- Part of a stand that holds a 142 kg robot controller on a vehicle. It keeps the stand from swaying fore and aft.
- Datum: deck surface (height) and the controller's front edge (depth).
- It joins two bent steel channels of 6 mm sheet, which stand across the vehicle with their backs facing each other at depths 60 and 590. Their backs are flat from 14 to 348 high and curve away above and below that.
- The controller's underside is at 362. Its sockets point down, at depths 220 to 420, and are plugged in from the side.
- Load: braking at half of gravity, about 700 N, acting 480 above the controller's underside.
- Two per vehicle, 300 a year, welded in.

Sway is a shearing load, and a flat plate in its plane takes that best. Without one, only the channels' 6 mm backs would resist, by bending across their thin direction.

The plate is 530 long, to butt against both channels, and 334 high. It begins and ends exactly where their backs are flat, so the weld never has to bridge the open gap at a bend. I use the same 6 mm S235 as the channels, which makes the welds even.

A window of 390 × 224 spans depths 130 to 520, wider than the socket panel, so a hand and a plug get through. It leaves a frame 70 wide at the ends and 55 above and below. Corners of 40 mm radius carry the shear round the opening. The laser cuts everything in one pass, and the piece fits either side.

The model, in CadQuery:

```python
"""Stand side."""

import cadquery as cq

DECK = 550                                   # top of the chassis above the floor
REAR_DECK_T = 8
CONTROLLER = (-235, 365, 800, 1520, 920, 1880)
STAND_T = 6
STAND_FLANGE = 60

CONTROL_L = CONTROLLER[3] - CONTROLLER[2]
STAND_H = CONTROLLER[4] - DECK - REAR_DECK_T


def make_stand_side():
    """Ties the stand's two channels into a box, against braking and the jolts of dock plates.
    Drawn lying flat: x is the depth, y the height above the deck, z the thickness."""
    a, b = STAND_FLANGE, CONTROL_L - 130
    window = (
        cq.Workplane("XY", origin=((a + b) / 2, STAND_H / 2, 0))
        .rect(b - a - 140, STAND_H - 138)
        .extrude(STAND_T)
        .edges("|Z")
        .fillet(40)
    )
    return (
        cq.Workplane("XY", origin=((a + b) / 2, STAND_H / 2, 0))
        .rect(b - a, STAND_H - 28)
        .extrude(STAND_T)
        .cut(window)
    )


result = make_stand_side()
```
